A cover keeps sun, rain and drifting spray off the hub of a crop-spraying drone. It comes off by hand for every battery change. Heights are from the hub's top deck, radii from its centre, in mm.
- The hub is two plates of radius 139, reaching down to -24. The cover should hide their edges.
- Eight arms, 15.9 in diameter, leave at 45° steps with their axes at -12.
- M3 screw points lie at deck level on ears 16 wide, at radius 155.5, over the four arms on the x and y axes.
- Battery: 76 in x, 180 in y, top at 69, edges rounded 5.
- A plug reaches radius 132 and height 32, at 67.5°.
- A mast's foot begins at radius 169 on the rear (+y) arm. The antenna on top of it, from height 126 up, reaches in to radius 161.
- Light enough for a flying machine, and stiff in the rotors' wash.
- 500 a year.

I vacuum form the cover from 2 mm ASA, which stands sunlight better than ABS. Over the tool, a 400 mm square of sheet stretches from 0.16 to about 0.23 m², so the wall averages 1.4 mm, near the 1.5 drawn, and is thinnest low on the skirt. One raised tool is enough, and at this volume an injection mould of that size wouldn't pay. A router then trims the edge and drills the holes.

The dome is built from tangent arcs and ends in a skirt that leans about 3°, so it releases from the tool. It clears the battery's upper corners by 3.4 mm. A ridge in the middle and two shoulders, running front to back, stiffen the shallow crown.

The rim lies 29 mm below the deck, 5 mm under the lower plate. Eight arches let the arms out. The four on the axes have flat tops that rest on the ears, and each runs out into a tab with a 3.4 mm screw hole. The other four are rounded and clear the tubes by 1.5 mm. The tabs end at a radius of 163 mm, 6 mm short of the mast's foot but 2 mm under the antenna's edge, so the cover doesn't come off straight up. Lifted 105 mm, its rim is 7 mm above the battery and its rear tab still 19 mm below the antenna, and it slides off forward.

The part in CadQuery (millimetres):

```python
"""Canopy. Its origin is on the hub's axis at the level of the rim, 29 mm below the deck; ARM_Z, UPPER_Z, DECK_Z and CANOPY_Z are heights above the ground."""

import math
import cadquery as cq

ARMS = 8
ARM_Z = 320
CLAMP_H = 10.5
THIN = 1.52
PLATE_R = 139
UPPER_Z = ARM_Z + CLAMP_H
DECK_Z = UPPER_Z + THIN
M3_HOLE = 3.4
EAR_R = 155.5
CANOPY_Z, CANOPY_WALL, CANOPY_TRIM_R = 303, 1.5, 152.5
DOME = [(0, 110), (80, 105.3), (125, 86), (146.6, 43)]  # tangent arcs from the crown outward
DOME_SKIRT = 55
RIDGE_TOP, RIDGE_SWEEP_R, RIDGE = 118, 260, [(-62, -13), (0, 1), (62, -13)]
SHOULDER_X, SHOULDER_TOP, SHOULDER_SWEEP_R, SHOULDER = 88, 110, 130, [(-34, -8), (0, 1.6), (15, -15)]
ARCH_ROUND = (13.5, 10, 26.5, 8.5)  # half width at the rim and at the top, height, corner
ARCH_FLAT = (19.5, 16.5, DECK_Z - CANOPY_Z, 4)
TAB_W, TAB_END, TAB_BLEND = 22, 163, 8.5
SECTOR = 360 / ARMS


def crest_section(points, radius, inset):
    """A roof shape with a round top, for a rib of the canopy."""
    depth = min(z for _, z in points) - 12
    corners = [(points[0][0], depth), (points[-1][0], depth), *points[::-1]]
    section = cq.Sketch().polygon([*corners, corners[0]]).vertices(">Y").fillet(radius).reset()
    if inset:
        section = section.wires().offset(-inset, mode="i").reset()
    return section


def canopy_body(inset, reach):
    """Dome, ribs and arches as one solid, inset from the outside; the arches run out to reach."""
    profile = cq.Workplane("XZ").moveTo(0, DOME[0][1] - inset)
    heading = 0
    for (x0, z0), (x1, z1) in zip(DOME, DOME[1:]):
        chord = math.atan2(z1 - z0, x1 - x0)
        half_turn = heading - chord
        radius = math.hypot(x1 - x0, z1 - z0) / (2 * math.sin(half_turn)) - inset
        heading = 2 * chord - heading
        end = (x1 + inset * math.sin(heading), z1 - inset * math.cos(heading))
        profile = profile.sagittaArc(end, radius * (1 - math.cos(half_turn)))
    hem = (end[0] + DOME_SKIRT * math.cos(heading), end[1] + DOME_SKIRT * math.sin(heading))
    body = profile.lineTo(*hem).lineTo(0, hem[1]).close().revolve(360, (0, 0, 0), (0, 1, 0))

    ribs = [(0, RIDGE_TOP, RIDGE_SWEEP_R, RIDGE, 40, 23)]
    ribs += [(side * SHOULDER_X, SHOULDER_TOP, SHOULDER_SWEEP_R, [(side * x, z) for x, z in SHOULDER][::side], 5, 30) for side in (1, -1)]
    for x, top, sweep_r, points, radius, half_angle in ribs:
        rib = (
            cq.Workplane("XZ", origin=(x, 0, top))
            .placeSketch(crest_section(points, radius, inset))
            .revolve(2 * half_angle, (0, -sweep_r, 0), (1, -sweep_r, 0))
            .rotate((0, 0, top - sweep_r), (1, 0, top - sweep_r), -half_angle)
        )
        body = body.union(rib)

    grow = CANOPY_WALL - inset
    for k in range(ARMS):
        foot, top, height, corner = ARCH_ROUND if k % 2 else ARCH_FLAT
        below = foot + (foot - top) * 8 / height
        arch = (
            cq.Workplane("YZ", origin=(PLATE_R, 0, 0))
            .polyline([(-below, -8), (below, -8), (top, height), (-top, height)])
            .close()
        )
        if grow:
            arch = arch.offset2D(grow, "intersection")
        arch = arch.extrude(reach - PLATE_R).edges("|X and >Z").fillet(corner + grow)
        body = body.union(arch.rotate((0, 0, 0), (0, 0, 1), k * SECTOR))
    return body


def canopy_trim():
    """The routed edge: a round lip with a tab over each of the four screws."""
    return (
        cq.Sketch()
        .circle(CANOPY_TRIM_R)
        .parray(TAB_END - TAB_W / 2, 0, 360, 4)
        .circle(TAB_W / 2)
        .reset()
        .clean()
        .vertices()
        .filter(lambda v: abs(v.Center().Length - CANOPY_TRIM_R) < 0.01)
        .fillet(TAB_BLEND)
        .reset()
    )


rim = cq.Workplane("XY").circle(TAB_END + 1).extrude(CANOPY_WALL)
trim = cq.Workplane("XY").placeSketch(canopy_trim()).extrude(RIDGE_TOP + 5)
screws = cq.Workplane("XY").polarArray(EAR_R, 0, 360, 4).circle(M3_HOLE / 2).extrude(RIDGE_TOP + 5)

result = (
    canopy_body(0, TAB_END + 2)
    .union(rim)
    .cut(canopy_body(CANOPY_WALL, TAB_END + 5))
    .intersect(trim)
    .cut(screws)
)
```
